An above-knee prosthesis ends, at the thigh, in a plastic socket with a conical bottom. This part supports that bottom from outside and passes the wearer's weight to the lock below. Datum: the socket's underside, on the leg's axis.

- Socket: flat floor, 4 mm thick and 66 mm across to its theoretical corner, which is rounded at R5; from there a cone opens at 35° to the axis, up to 14 mm.
- Inside the socket a metal ring takes four M6 screws at (±18, ±18) mm. They come up from below and are 45 mm long; 26 mm is spent below this part, and at least 8 mm must engage in the ring.
- Below: a flat lock housing, 52 mm square.
- A 9.8 mm locking pin passes up the axis, with room to wander as the wearer steps in.
- Load: 1,470 N at each step, with bending. Sweat and rain.
- 1,500 a year, as light as the job allows.

The plastic has to be held over an area, not only round four screws, so the part is a shallow dish that follows the socket's floor and 12 mm of its cone. Clamped between dish and inner ring, the conical end can't shift sideways.

It is round, so it is turned from 6061-T6 bar and then drilled in a jig. Black anodising protects it from sweat.

The floor is 5 mm thick. With the socket's 4 mm and the 26 mm below, that leaves 45 − 35 = 10 mm of screw in the ring. The conical wall is about 2.7 mm thick and stands 0.2 mm off the socket's nominal cone, so that the plastic seats on the floor first.

A 16 mm centre hole leaves the pin 3 mm all round. Four more 16 mm holes, 22 mm from the axis and between the 6.6 mm screw holes, take out weight. At least 6 mm of metal remains between holes.

The part in CadQuery (millimetres):

```python
"""Socket cup."""

import math
import cadquery as cq

SIDES = (1, -1)


def sin(angle):
    return math.sin(math.radians(angle))


def cos(angle):
    return math.cos(math.radians(angle))


def tan(angle):
    return math.tan(math.radians(angle))


FOUR_HOLES = [(18 * a, 18 * b) for a in SIDES for b in SIDES]  # four-hole socket pattern, M6 on a 36 mm square
CUP_T = 5
CUP_H = 12
CUP_PLAY = 0.2
PIN_WAY = 16
SOCKET_R = 33
SOCKET_CONE = 35
LIGHTENING, LIGHTENING_D = [(22 * cos(a), 22 * sin(a)) for a in range(0, 360, 90)], 16  # between the screws


def turned(profile):
    """Revolves a profile of diameters and heights about z."""
    points = [(d / 2, z) for d, z in profile]
    return cq.Workplane("XZ").polyline(points).close().revolve(360, (0, 0, 0), (0, 1, 0))


def cone_d(z, inset=0):
    """Across the socket's conical end at this height, so far inside its outer face."""
    return 2 * (SOCKET_R + z * tan(SOCKET_CONE) - inset / cos(SOCKET_CONE))


def cup_blank():
    rim = cone_d(CUP_H, -1.2)
    return turned([(PIN_WAY, -CUP_T), (cone_d(0), -CUP_T), (rim, CUP_H - 3), (rim, CUP_H), (cone_d(CUP_H, -CUP_PLAY), CUP_H), (cone_d(0, -CUP_PLAY), 0), (PIN_WAY, 0)])


result = (
    cup_blank()
    .faces("<Z").workplane(origin=(0, 0, -CUP_T))
    .pushPoints(FOUR_HOLES).hole(6.6)
    .faces("<Z").workplane(origin=(0, 0, -CUP_T))
    .pushPoints(LIGHTENING).hole(LIGHTENING_D)
)
```
